We need a cover for the top of a walking robot's hip, 60 a year, two per robot. Under it a vertical drive stands in the pelvis, with its plugs and a 7 mm cable looping over it.

Datum: middle of the pelvis at hip height, y outward, z up. The drive's axis is at y = 128. Its body is 79 mm across and ends at z = 181, its plugs at 184; the cable crosses at y = 79, z = 210. The pelvis's shoulder is a plane that falls from y = 60, z = 224 to y = 180, z = 131, with a 95 mm opening round the drive and a 62 mm wide one for the cable, from y = 65 to y = 115. Two M3 threads start at z = 193, at x = ±40, y = 90, each at the foot of a 9 mm well in that plane.

The torso rolls above it: stay below z = 225, and slope down by at least 20 degrees outboard of y = 126. Upright and at its full roll of 20 degrees, its underside slopes down through y = 126, z = 222; stay below that too. The waist also turns by up to 60 degrees either way about the vertical through the datum, and carries that slope round with it: stay below it at every turn. It takes knocks and dust, no working load. The same part should fit left and right.

The cap is a hollow hood with a sloping foot, a shape that would need a mould or a lot of milling. At 60 a year I print it in PA12.

The foot is cut to the pelvis's own sloping plane, so it sits without a separate flange. Inside, a 94 mm round room follows the drive's opening, and a 62 mm wide bay beside it takes the cable. The ceiling is at z = 220, about 6 mm over the cable. Walls and roof are about 3 mm.

The top is flat at z = 223 and falls from y = 110, the ceiling from y = 109, both at 27 degrees. A top that fell only from y = 126, even at 33 degrees, would start too far out: at full roll the torso would cut 0.3 mm into the rounded edge, and 2.5 mm into that edge's corners, at x = ±41, when the waist is also turned by 18 degrees. Falling from y = 110, it clears the torso by 2 mm at every turn of the waist. A shallow 44 x 36 mm panel is sunk 1 mm into that slope.

Two M3 screws stand in the solid corners beside the room. Their heads sit at z = 207, well below the top. Round each screw an 8.6 mm boss reaches down to the well's floor at z = 193, so the screw clamps 14 mm of nylon onto a level face. Without the bosses each screw would stand free for 8 mm in its well, and the foot's slope of 38 degrees is too steep for friction to hold, so tightening would push the cap outward and bend the screws. The cap is symmetrical front to back, so turned half round it fits the other hip.

The model, in build123d:

```python
"""Pelvis cap."""

import math
from types import SimpleNamespace
from typing import NamedTuple
from build123d import *

ADD, CUT, KEEP = Mode.ADD, Mode.SUBTRACT, Mode.INTERSECT
X, Y, Z = Vector(1, 0, 0), Vector(0, 1, 0), Vector(0, 0, 1)
WAYS = {"x": X, "y": Y, "z": Z}
VIEWS = {"x": Plane.YZ, "y": Plane.XZ, "z": Plane.XY}  # sketches across x are (y, z), across y (x, z), across z (x, y)
CAP, BUTTON, SUNK, TAPPING, WING = "ISO4762", "ISO7380", "ISO10642", "TAPPING", "wing screw"
CLEARANCE = {2.5: 2.9, 2.9: 3.4, 3: 3.4, 4: 4.5, 5: 5.5, 6: 6.6, 8: 9}
HEADS = {CAP: {2.5: (4.5, 2.5), 3: (5.5, 3), 4: (7, 4), 5: (8.5, 5), 6: (10, 6)}, BUTTON: {3: (5.7, 1.65), 4: (7.6, 2.2), 8: (14, 4.4)},
         SUNK: {3: (6.72, 1.86), 4: (8.96, 2.48), 5: (11.2, 3.1)}, TAPPING: {2.9: (5.5, 2.4)}, WING: {5: (16, 20)}}
SEAT_DOWEL_ANGLE = 165


class Bolts(NamedTuple):
    """Screws of one size: what they pass through is `grip` thick, and their heads look toward `out`."""
    kind: str
    m: float
    length: float
    grip: float
    out: Vector
    seats: list


def bolts(kind, m, length, grip, way, level, spots):
    axis = way[1]
    seats = [VIEWS[axis].from_local_coords(spot) + WAYS[axis] * level for spot in spots]
    return Bolts(kind, m, length, grip, WAYS[axis] * (1 if way[0] == "+" else -1), seats)


def polar(radius, angle, centre=(0, 0)):
    return centre[0] + radius * math.cos(math.radians(angle)), centre[1] + radius * math.sin(math.radians(angle))


def circle_of(d, count, centre=(0, 0), start=None):
    return [polar(d / 2, (180 / count if start is None else start) + 360 * k / count, centre) for k in range(count)]


def symmetric(half):
    """A whole outline from its half at positive u."""
    return half + [(-p[0], *p[1:]) for p in reversed(half)]


def facing(origin, z_dir, x_dir):
    return Plane(origin, x_dir=x_dir, z_dir=z_dir)


ROLLER_WIDTH = 8
RING_THICK = 3
BELL_PLATE = 2.5
BOARD_THICK = 1.6
RING_SPIGOT = 1
RING_GAP = 0.1
SEAT_LIP = 0.8
CAP_DEPTH = 7.4
GEAR_BOSS = 3
GEAR_EFFICIENCY = 0.85
BRAKE_LENGTH, SOLENOID = 5, (9, 10, 6)
BRAKE_BOLT = (6, 10, 5)
PLUG_PITCH = 3


def drive_size(like=None, **sizes):
    """A size that is `like` another shares its groups of parts, except those named in `own`."""
    given = {**(like.given if like else {}), **sizes}
    d = SimpleNamespace(given=given, **given)
    d.source = {group: like.source[group] if like and group not in d.own else d for group in ("seal", "output", "gear", "motor", "back", "tube")}
    d.z_heads = -0.5 - d.mount_m
    d.z_roller = d.z_heads - RING_THICK
    d.z_gear = d.z_roller - d.rollers * ROLLER_WIDTH
    d.z_output = d.z_gear - 1.5
    d.z_tube = d.z_output + 4
    d.z_web = d.z_gear - d.gear_length
    d.z_mesh = (d.z_output + d.z_web) / 2
    d.z_stator = d.z_web - SEAT_LIP - 4
    d.z_bell = d.z_stator - d.stator_length - 1
    d.z_brake = d.z_bell - BELL_PLATE
    d.z_encoder = d.z_brake - BRAKE_LENGTH - 0.5
    d.z_board = d.z_encoder - 3.5
    d.z_cap = d.z_board - BOARD_THICK
    d.z_end = d.z_cap - CAP_DEPTH
    d.sleeve, d.seal, d.stud_circle = d.roller_bore + 5, d.roller_bore + 12, d.gear - 9
    d.board, d.room = d.stator - 1, d.stator - 4
    d.lead_x, d.solenoid_y = (d.lead + 2 - d.room) / 2, -(d.star + 2 + SOLENOID[1]) / 2 - d.bolted * BRAKE_BOLT[1]
    d.brake_lead_y = d.solenoid_y - 3
    sun, planet, fixed, step, output = d.teeth
    d.ratio = round((1 + fixed / sun) / (1 - fixed * step / (planet * output)), 1)
    d.rated = math.floor(d.motor_nm[0] * d.ratio * GEAR_EFFICIENCY)
    d.plug_wide, d.ribs, d.ears = PLUG_PITCH * d.plug_columns + 3.6, circle_of(d.stator + 5, 3, start=0), circle_of(d.stator + 3, 2)
    d.z_flange, d.dowel_spot = d.z_roller + RING_SPIGOT - RING_GAP, polar(d.mount_circle / 2, SEAT_DOWEL_ANGLE)
    d.bell_bolts = bolts(CAP, 2.5, 20, d.z_bell - d.z_cap, "-z", d.z_cap, d.ribs[:1])
    d.cap_bolts = bolts(CAP, 2.5, 20, d.z_bell - d.z_cap + 2.5, "-z", d.z_cap - 2.5, d.ribs[1:])
    d.board_bolts = bolts(CAP, 2.5, 6, BOARD_THICK, "-z", d.z_cap, d.ears)
    d.ring_bolts = bolts(CAP, 2.5, 6, RING_THICK - RING_SPIGOT, "+z", d.z_heads, circle_of(d.mount_circle, 2, start=0))
    d.gear_bolts = bolts(CAP, d.gear_m, 6, 2.3, "+z", d.z_output + GEAR_BOSS + 2.5, circle_of(d.gear_circle, d.out_count, start=0)[1:])
    return d


MEDIUM = drive_size(name="M", flange=92, body=78, seat=17, mount_circle=85, mount_count=8, mount_m=3, mount_screw=20, dowelled=True,
                    pilot=35, out_circle=50, out_count=8, out_m=5, roller_bore=60, roller=76, rollers=1, tilt_nm=400,
                    gear=68, gear_room=72, gear_length=20, module=0.8, teeth=(26, 26, 78, 25, 78), planets=4, gear_circle=46, gear_m=4, boss=7, relief=10.5, peg_play=0.09,
                    stator=68, stator_bore=44, stator_length=22, motor_nm=(1.25, 3.8), peak=200, lead=5, plug_x=20, plug="Drive plug", plug_columns=5,
                    star=36, spoke=(4, 1.6), bolted=False, brake_nm=2, lands=(), grams=dict(roller=94, ring=155, output=72, sun=12, stator=200, rotor=65, star=10))
SHORT = drive_size(MEDIUM, name="N", own=("motor", "tube"), stator_length=16, motor_nm=(0.85, 2.6), grams=dict(stator=148, rotor=47))
YAW = drive_size(SHORT, name="Y", own=("output", "tube"), rollers=2, body=79.5)
HIP_Y = 128
WAIST_Z = 241
PELVIS_TOP = WAIST_Z - YAW.seat
PELVIS_SLOPE = ((180, 131), (60, PELVIS_TOP))
PELVIS_CAP_FRONT = [(62, 120), (182, 120), (182, 186, 10), (110, 223, 10), (62, 223)]  # its top clears the rolled torso at every turn of the waist
PELVIS_CAP_BOLTS = bolts(CAP, 3, 20, 14, "+z", 207, [(-40, 90), (40, 90)])


def disc(d, centre=(0, 0)):
    return Face(Wire.make_circle(d / 2, Plane((*centre, 0))))


def chain(arcs):
    """A face bounded by (start, middle, end) arcs or single points, joined by straight lines."""
    edges = []
    for this, after in zip(arcs, arcs[1:] + arcs[:1]):
        if len(this) == 3:
            edges.append(Edge.make_three_point_arc(*this))
        if (after[0] - this[-1]).length > 1e-6:
            edges.append(Edge.make_line(this[-1], after[0]))
    face = Face(Wire(edges))
    return face if face.normal_at().Z > 0 else -face


def outline(points):
    """A polygon through (u, v), or (u, v, r) where the corner is rounded."""
    arcs = []
    for before, point, after in zip(points[-1:] + points[:-1], points, points[1:] + points[:1]):
        p = Vector(point[:2])
        if len(point) == 2:
            arcs.append([p])
            continue
        a, b, r = (Vector(before[:2]) - p).normalized(), (Vector(after[:2]) - p).normalized(), point[2]
        half = math.acos(a.dot(b)) / 2
        arcs.append([p + a * r / math.tan(half), p + (a + b).normalized() * (r / math.sin(half) - r), p + b * r / math.tan(half)])
    return chain(arcs)


def wrap(circles, inset=0):
    """The outline of a band laid anticlockwise round circles (u, v, r); it passes behind those with a negative r."""
    circles = [(Vector(u, v), r - inset) for u, v, r in circles]
    normals = []
    for (p, r), (q, s) in zip(circles, circles[1:] + circles[:1]):
        normals.append(math.atan2((q - p).Y, (q - p).X) - math.acos((r - s) / (q - p).length))
    arcs = []
    for (p, r), a, b in zip(circles, normals[-1:] + normals[:-1], normals):
        sweep = (b - a) % math.tau if r > 0 else -((a - b) % math.tau)
        arcs.append([p + Vector(math.cos(t), math.sin(t)) * r for t in (a, a + sweep / 2, b)] if r else [p])
    return chain(arcs)


def window(u0, u1, v0, v1, r=None):
    return outline([(u, v, r) if r else (u, v) for u, v in ((u0, v0), (u1, v0), (u1, v1), (u0, v1))])


def pad(width, height, r=None, centre=(0, 0)):
    return window(centre[0] - width / 2, centre[0] + width / 2, centre[1] - height / 2, centre[1] + height / 2, r)


def laid(axis, face, level):
    return Pos(WAYS[axis] * level) * (VIEWS[axis] * face)


def slab(axis, sketch, start, end, mode=ADD):
    """Extrudes a sketch, or several, along an axis."""
    faces = [face for item in (sketch if isinstance(sketch, list) else [sketch]) for face in item.faces()]
    extrude([laid(axis, face, min(start, end)) for face in faces], abs(end - start), dir=WAYS[axis], mode=mode)


def facet(a, b, c, inset=0):
    """Cuts off what lies beyond the plane through three points, anticlockwise from outside."""
    normal = (Vector(b) - Vector(a)).cross(Vector(c) - Vector(a)).normalized()
    split(bisect_by=Plane(Vector(a) - normal * inset, z_dir=normal), keep=Keep.BOTTOM)


def pegs(seats, out, d, start, end, mode=CUT):
    """Round holes or bosses at the seats, from start to end along out."""
    add([Solid.make_cylinder(d / 2, end - start, Plane(seat + out * start, z_dir=out)) for seat in seats], mode=mode)


def drilled(screws, sink=0):
    """Clearance holes, with countersinks for sunk heads, or counterbores `sink` deep."""
    head, high = HEADS[screws.kind][screws.m]
    pegs(screws.seats, screws.out, CLEARANCE[screws.m], -screws.grip, 0)
    if screws.kind == SUNK:
        add([Solid.make_cone(head / 2, screws.m / 2, high, Plane(seat, z_dir=-screws.out)) for seat in screws.seats], mode=CUT)
    if sink:
        pegs(screws.seats, screws.out, head + 1.2, 0, sink)


def pelvis_slope():
    (y0, z0), (y1, z1) = PELVIS_SLOPE
    return (0, y0, z0), (0, y1, z1), (10, y0, z0)


a, b, c = pelvis_slope()
with BuildPart() as room:
    slab("z", [disc(94, (0, HIP_Y)), pad(62, 50, 9, (0, 96))], 120, 230)
    slab("x", outline([(60, 120), (179, 120), (179, 184), (109, 220), (60, 220)]), -60, 60, KEEP)
    slab("y", outline(symmetric([(60, 120), (60, 188), (38, 221)])), 0, 200, KEEP)
with BuildPart() as part:
    slab("z", wrap([(0, HIP_Y, 50), (-46, 72, 8), (46, 72, 8)]), 120, 230)
    slab("x", outline(PELVIS_CAP_FRONT), -60, 60, KEEP)
    slab("y", outline(symmetric([(63, 120), (63, 189), (39, 225)])), 0, 200, KEEP)
    facet(a, c, b)
    pegs(PELVIS_CAP_BOLTS.seats, Z, 8.6, -PELVIS_CAP_BOLTS.grip, 0, ADD)  # bosses that stand on the floors of the pelvis's wells
    add(room.part, mode=CUT)
    low, high = (Vector(0, *corner[:2]) for corner in PELVIS_CAP_FRONT[2:4])
    extrude(facing((low + high) / 2, (high - low).cross(X), X) * pad(44, 36, 8, (0, -4)), -1, mode=CUT)
    drilled(PELVIS_CAP_BOLTS, 20)

result = part.part
```
